Adjustable end stop for the return stroke of a twin-rod air cylinder. Datum: the housing's front face; distances run forward.

- Housing: M3 thread in aluminium, 15.8 mm deep, midway between two 6 mm rods 20 mm apart.
- Lock nut: M3, 2.4 mm thick, 5.5 mm across flats, jammed on the datum face.
- A soft pad, 10 mm across, meets the screw 7.7 mm from the datum at the innermost setting. The pad lies in an 11 mm pocket whose mouth comes to 5.5 mm.
- Adjustment: 10 mm outward, by an open spanner from above, between the rods.
- Load: 500 N along the axis at any setting, repeated every cycle. The pad must be loaded evenly.
- Workshop air, sometimes damp. 5,000 a year.

Spanner room decides the hexagon. The rods leave 14 mm; a 5.5 mm open spanner is 12.8 mm wide, while a 7 mm one is 15.9 mm. So the hexagon is 5.5 mm across flats, like the nut, and 2 mm high.

To load the pad evenly, the hexagon carries a flat anvil, 10 mm across and 1.2 mm thick. It enters the 11 mm pocket, and its edges are rounded by 0.2 mm so that they do not cut the pad.

A 10 mm head on a 3 mm shank would be mostly swarf if turned. I have it cold-headed in 304: the shank is extruded, the head upset, the thread rolled, and the screw passivated. A short cone strengthens the neck under the hexagon.

The shank is 19.5 mm long. At the innermost setting 15 mm is in the housing, and 5 mm remains after 20 turns outward. 500 N puts about 110 MPa on the thread's core, and the 15 mm then standing free has an elastic buckling load of about 3 kN, so buckling does not govern.

CAD program (FreeCAD, mm):

```python
"""Stop screw. A flat anvil as wide as the pad, over a hexagon. Origin: the hexagon's underside."""

import math

import FreeCAD as App
import Part
from FreeCAD import Vector

M3 = 3
THREAD_TIP = 0.4
STOP_LENGTH = 19.5
STOP_CONE = 1
HEXAGON = 5.5
HEXAGON_H = 2
ANVIL_D, ANVIL_T, ANVIL_R = 10, 1.2, 0.2
STOP_HEAD_H = HEXAGON_H + ANVIL_T


def rim(part, d, z):
    """The round edge of diameter d at height z."""
    return [e for e in part.Edges if isinstance(e.Curve, Part.Circle) and abs(2 * e.Curve.Radius - d) < 1e-4 and abs(e.Curve.Center.z - z) < 1e-4]


shank = Part.makeCylinder(M3 / 2, STOP_LENGTH - STOP_CONE, Vector(0, 0, -STOP_LENGTH))
shank = shank.makeChamfer(THREAD_TIP, rim(shank, M3, -STOP_LENGTH))
cone = Part.makeCone(M3 / 2, M3 / 2 + STOP_CONE, STOP_CONE, Vector(0, 0, -STOP_CONE))

corner = HEXAGON / 2 / math.cos(math.radians(30))
points = [Vector(corner * math.cos(math.radians(60 * i)), corner * math.sin(math.radians(60 * i)), 0) for i in range(6)]
hexagon = Part.Face(Part.makePolygon(points + points[:1])).extrude(Vector(0, 0, HEXAGON_H))

anvil = Part.makeCylinder(ANVIL_D / 2, ANVIL_T, Vector(0, 0, HEXAGON_H))
anvil = anvil.makeFillet(ANVIL_R, rim(anvil, ANVIL_D, HEXAGON_H) + rim(anvil, ANVIL_D, STOP_HEAD_H))

screw = shank.multiFuse([cone, hexagon, anvil]).removeSplitter()

result = screw
Part.show(result)
```
